The base cabinet of a spray painting machine has two doors that meet in the middle of its front. This piece stands between them and props the deck's front edge.

Heights are from the floor, depths from the cabinet's front face.
- It stands on a rail whose top is at 150 mm and carries a lintel whose underside is at 610 mm. Both are 50 mm deep, flush with the front.
- The doors' free edges lie 27 mm to the left and right of the centre line. Leave them a gap of 2 mm.
- Each side carries a strike plate 20 mm wide and 436 mm high, at a depth of 15 to 18 mm, on which a door closes and its lock pulls.
- A loaded tray set down on the deck edge brings 130 N.
- Paint mist outside; 120 a year.

The load decides nothing here: 130 N on the 374 mm² of a 50 x 50 x 2 mm tube is 0.3 MPa. The doors set the width, since 54 mm between their edges less two gaps leaves 50 mm. A square tube of that size is also as deep as the rail and the lintel, so all three are flush at front and back.

I choose a closed section because each lock pulls on a plate that stands 20 mm out from the side, which tries to twist the post. The corner radius is 4 mm, so the strikes at 15 mm depth lie on flat wall and weld easily.

The piece is S235 tube, sawn square to 460 mm, 1.3 kg. It needs no holes. It is welded to rail and lintel, and powder coated with them.

CAD program (build123d, mm):

```python
"""Mullion, drawn lying along x about its own middle. In the cabinet x points up and y to the back, and the middle is 380 above the floor and 25 behind the front."""

from build123d import *

UP = (0, 0, 1)
DOWN = (0, 0, -1)
RIGHT = (1, 0, 0)
BACK = (0, 1, 0)
RIVET_HOLE = 6.1
RAIL = 50
TUBE_WALL = 2
TUBE_R = 4
FOOT_Z, DECK = 100, 640  # heights over the floor
LINTEL_H = 30
DOOR_GAP = 2
DOOR_H = DECK - LINTEL_H - FOOT_Z - RAIL - 2 * DOOR_GAP


def at(point=(0, 0, 0), axis=UP, x=None):
    """A place whose z points along axis."""
    return Plane(point, x or (BACK if axis[0] else RIGHT), axis).location


def span(size, middle=0):
    return middle - size / 2, middle + size / 2


def rivet_holes(points, way, depth):
    """For countersunk rivet nuts."""
    with Locations(*[at(p, way) for p in points]):
        add(lathe_form([(0, 0), (RIVET_HOLE + 1, 0), (RIVET_HOLE, 0.5), (RIVET_HOLE, depth), (0, depth)]), mode=Mode.SUBTRACT)


def outline(corners):
    """A polygon; a third number rounds that corner."""
    with BuildSketch() as sketch:
        Polygon(*[c[:2] for c in corners], align=None)
        for x, y, radius in (c for c in corners if len(c) == 3):
            fillet(sketch.vertices().sort_by_distance((x, y, 0))[0], radius)
    return sketch.sketch


def plate(x, y, radius=0):
    return outline([(a, b, radius)[:3 if radius else 2] for a, b in ((x[0], y[0]), (x[1], y[0]), (x[1], y[1]), (x[0], y[1]))])


def along_x(section, x, mode=Mode.ADD):
    """Extrudes a section drawn in y, z."""
    extrude(Plane.YZ.offset(x[0]) * section, x[1] - x[0], dir=RIGHT, mode=mode)


def lathe_form(profile):
    """A solid of revolution about z, from (diameter, z) corners."""
    return Solid.revolve(Face(Wire.make_polygon([(d / 2, 0, z) for d, z in profile])), 360, Axis.Z)


def tube_section(w, h):
    return plate(span(w), span(h), TUBE_R) - plate(span(w - 2 * TUBE_WALL), span(h - 2 * TUBE_WALL), TUBE_R - TUBE_WALL)


w = RAIL
h = RAIL
length = DOOR_H + 2 * DOOR_GAP
rivets = ()
way = DOWN

with BuildPart() as part:
    along_x(tube_section(w, h), span(length))
    if rivets:
        rivet_holes(rivets, way, TUBE_WALL)

result = part.part
```
